An air cylinder raises a lifting arm by pushing off a vertical post, and this eye is its foot on the post. The post is an 80 mm square steel tube. The cylinder's pin is level, 20 mm in diameter, 50 mm out from the post's face and 35 mm above the post's lower end. It runs in a pressed-in lined bush, 23 mm outside and 25 mm long, between two fork plates 28 mm apart, which also hold a 1 mm shim on each side, left out where plate as rolled, weld pull and paint take its room. The cylinder pushes towards the post with up to 24.3 kN and swings about 30° above and below level. Forty are needed a year, for indoor use.

The fork leaves 28 - 2 = 26 mm between its shims, so the eye is 25 mm thick with 0.5 mm of play a side. Thick plate, weld pull and paint can use that up, and then a shim stays out. The 25 mm thickness also gives the bush its full length: 24 300/(20 x 25) = 49 MPa, acceptable for a slow lined bush.

The worst case for the foot is the cylinder at 30°, when about 12.3 kN acts across the eye, 50 mm from the post: 615 N m. A foot 56 mm high and 25 mm thick bends with 47 MPa and carries another 15 MPa of direct push. It ends 7 mm above the post's lower edge, which leaves room for the weld.

Round the bore the radius is 24 mm, so 12.5 mm of steel stands outside the bush. The eye is laser cut from S355 and welded on. Its bore is reamed afterwards, since welding would pull a finished one out of line.

The part in build123d (millimetres):

```python
"""Cylinder eye. The pin's axis is z, and one side of the plate lies on z = 0; the post's face is at x = -50, and y points up the post."""

import math
from build123d import *

PIVOT_OFFSET = 50
KEY_D = 4
KEY_AT = 17.5
CLEVIS_R = 24
EYE_T = 25
EYE_BORE = 23
ON_XY = (Align.CENTER, Align.CENTER, Align.MIN)
Z = (0, 0, 1)


def cut_holes(places, diameter, depth, z=0):
    """Holes from height z upward; a negative depth goes down."""
    with Locations(*[(x, y, z + min(depth, 0)) for x, y in places]):
        Cylinder(diameter / 2, abs(depth), align=ON_XY, mode=Mode.SUBTRACT)


def eye_outline(radius, *corners):
    """A lug: an eye about the origin, and straight edges from it through the corners, anticlockwise."""
    def touch(corner, turn):
        angle = math.atan2(corner[1], corner[0]) + turn * math.acos(radius / math.hypot(*corner))
        return radius * math.cos(angle), radius * math.sin(angle)

    first, last = touch(corners[0], -1), touch(corners[-1], 1)
    crown = (Vector(corners[0]) + Vector(corners[-1])).normalized() * -radius
    return Face(Wire([*Wire.make_polygon([first, *corners, last], close=False).edges(), Edge.make_three_point_arc(last, crown, first)]))


radius = CLEVIS_R
length = PIVOT_OFFSET
half = CLEVIS_R + 4
thickness = EYE_T
bore = EYE_BORE
keyed = False

with BuildPart() as part:
    extrude(eye_outline(radius, (-length, half), (-length, -half)), thickness, dir=Z)
    cut_holes([(0, 0)], bore, thickness)
    if keyed:
        cut_holes([(-KEY_AT, 0)], KEY_D, thickness)

result = part.part
```
